Please close the gap behind the lower edge of the glass on our leaning conveyor wall. The part lies on the front face of the roller beam, which ends at height 525. Sizes are in mm, x from the left end of a 2,640 section, height up the wall.

- 19 rollers at height 495, first at x 82, pitch 139. Their 24 bearings are flush with the beam face; the 34 hubs start 3 in front of it.
- 18 guide wheels, each 97 to the right of a roller, from height 530 to 568. They stand 4 out of the face plane and are 25 wide there.
- A light sensor looks out at x 112, height 535.
- The board above starts at height 585, with its front 3 forward of the beam face.

Glass chips and pane edges scrape along it; there is no other load. We need 30 a year.

Glass chips would soon scratch through paint, so I use bare stainless 304, laser-cut from 1.5 mm sheet with no bend and no coating. That thickness leaves 1.5 mm to the roller hubs and keeps the strip 1.5 mm behind the face of the board above.

The strip runs from height 462 to 583, 2 mm short of the board, and stops 2 mm short of each section end. Holes of 26 mm clear the 24 mm bearings by 1 mm all round. Each guide wheel gets a closed window of 42 x 44 mm, which leaves 3 mm above and below it and about 8 mm at each side. The sensor looks through a 14 mm hole. Between the rollers the sheet stays whole: the beam backs it up to height 525, so a slot there would open onto nothing and only catch glass chips.

Four M5 button screws at height 472 hold it, 695 mm apart. The row is 2,085 mm long, and the usual 5.5 mm holes would leave little room for pitch error, only 0.25 mm round each screw, so a hole might need easing at assembly. I therefore cut the holes at 5.8 mm, the coarse clearance size for M5, which leaves 0.4 mm and costs nothing more.

CAD program (build123d, mm):

```python
"""Guide strip."""

from collections import namedtuple
from build123d import *

WIDE_PANEL_X = (2, 2638)
LEDGE_V = (585, 653)
ROLLER_BEAM_V = (405, 525)
ROLLER_V = 495
FIRST_ROLLER, ROLLER_PITCH, ROLLERS = 82, 139, 19
ROLLER_X = [FIRST_ROLLER + k * ROLLER_PITCH for k in range(ROLLERS)]
GUIDE_WHEEL_X = [x + 97 for x in ROLLER_X[:-1]]
PANE_SENSOR_AT = (ROLLER_X[0] + 30, ROLLER_BEAM_V[1] + 10)
STRIP_HOLE = 5.8  # ISO 273 coarse for M5, as the row is long
WAYS = {sign + axis: Vector(*(int(sign + "1") * (axis == a) for a in "XYZ")) for sign in "+-" for axis in "XYZ"}
HANGING = (Align.CENTER, Align.CENTER, Align.MAX)
CUT = Mode.SUBTRACT
Screws = namedtuple("Screws", "kind m length grip spots")  # spots: where the heads bear; grip: from there to the thread


def frame(origin, z, x=None, y=None):
    """A place given by its origin, its z and its x or y."""
    x_dir = WAYS[x] if x else WAYS[y].cross(WAYS[z]) if y else WAYS["+Y" if "X" in z else "+X"]
    return Plane(origin, x_dir, WAYS[z]).location


def spots(side, level, points):
    """Places on the face at `level` that looks toward `side`; the points give the other two coordinates."""
    k = "XYZ".index(side[1])
    return [frame((*p[:k], level, *p[k:]), side) for p in points]


def grid(us, vs):
    return [(u, v) for u in us for v in vs]


def block(x, y, z, mode=Mode.ADD):
    with Locations((x[0], y[0], z[0])):
        Box(x[1] - x[0], y[1] - y[0], z[1] - z[0], align=Align.MIN, mode=mode)


def bore(places, d, start, end):
    """Holes from `start` to `end` below each place."""
    with Locations(*[place * Pos(0, 0, -start) for place in places]):
        Cylinder(d / 2, end - start, align=HANGING, mode=CUT)


def button_screws(m, length, grip, places):
    return Screws("Button screw", m, length, grip, places)


STRIP_SCREWS = button_screws(5, 10, 1.5, spots("+Z", 1.5, grid([x + ROLLER_PITCH / 2 for x in ROLLER_X[2::5]], [472])))
PANE_SENSOR = Pos(*PANE_SENSOR_AT, 0)

with BuildPart() as strip:
    block(WIDE_PANEL_X, (462, LEDGE_V[0] - 2), (0, 1.5))
    bore(spots("+Z", 1.5, grid(ROLLER_X, [ROLLER_V])), 26, 0, 1.5)
    bore([PANE_SENSOR], 14, -1.5, 0)
    with Locations(*[(x, ROLLER_BEAM_V[1] + 24, 0) for x in GUIDE_WHEEL_X]):
        Box(42, 44, 4, mode=CUT)
    bore(STRIP_SCREWS.spots, STRIP_HOLE, 0, STRIP_SCREWS.grip)

result = strip.part
```
